Oil has to get from a spring-loaded reservoir down to a small pump, inside the dry hull of a deep-sea float.

- Each end is a push-in fitting for 6 mm tube. The two face each other on one vertical axis.
- The lower fitting's inner stop is z = 0 and the upper one's is z = 188 mm. Both sockets are 15 mm deep, and the reservoir's height may vary by some tenths of a millimetre.
- The pump draws 9.4 cm³ a minute on average. The oil is mineral, about 0.1 Pa s at 2 °C.
- The reservoir gives as little as 23 mbar above the hull's gas pressure, and the pump must not starve.

The tube is pushed in by hand during assembly and may be renewed at service. One per float, 40 floats a year.

Pressure here is a fraction of a bar, so a piece of stock polyamide tube, sawn square, is enough. PA6 stands mineral oil and is firm enough for the fittings' teeth and seals.

The fittings set the outside at 6 mm. A 1 mm wall leaves a 4 mm bore. At 157 mm³/s the loss is 128 x 10⁻⁷ x 187 x 157 / (π x 4⁴) = 0.0005 MPa, or 5 mbar of the 23 available. That is for the mean flow; the pump draws in pulses, so the peaks are higher and are to be tested.

The length is 187 mm, 1 mm less than the distance between the stops. The tube can then never hold the reservoir off its seat, and still sits at least 13 mm deep in each socket. It stays straight, with no bend to trap air.

CAD program (build123d, mm):

```python
"""Suction line."""

from build123d import *

FLANGE_T = 14
WELL_DEPTH = 32
GUARD_L = 330
Z_LOW = GUARD_L + FLANGE_T  # this and the heights below count from the float's lower end; the tube is built from z = 0
MANIFOLD_T = 40
LINE_D, LINE_WALL, FITTING_H, FITTING_INSERT = 6, 1, 19, 15
Z_MANIFOLD = Z_LOW - WELL_DEPTH
Z_HOUSING = Z_MANIFOLD + MANIFOLD_T
Z_CUP = 548
SUCTION_Z = Z_HOUSING + FITTING_H - FITTING_INSERT
LINE_TOP = Z_CUP - FITTING_H + FITTING_INSERT - 1
outside = LINE_D
bore = LINE_D - 2 * LINE_WALL
length = LINE_TOP - SUCTION_Z

with BuildPart() as piece:
    with BuildSketch():
        Circle(outside / 2)
        Circle(bore / 2, mode=Mode.SUBTRACT)
    extrude(amount=length)

result = piece.part
```
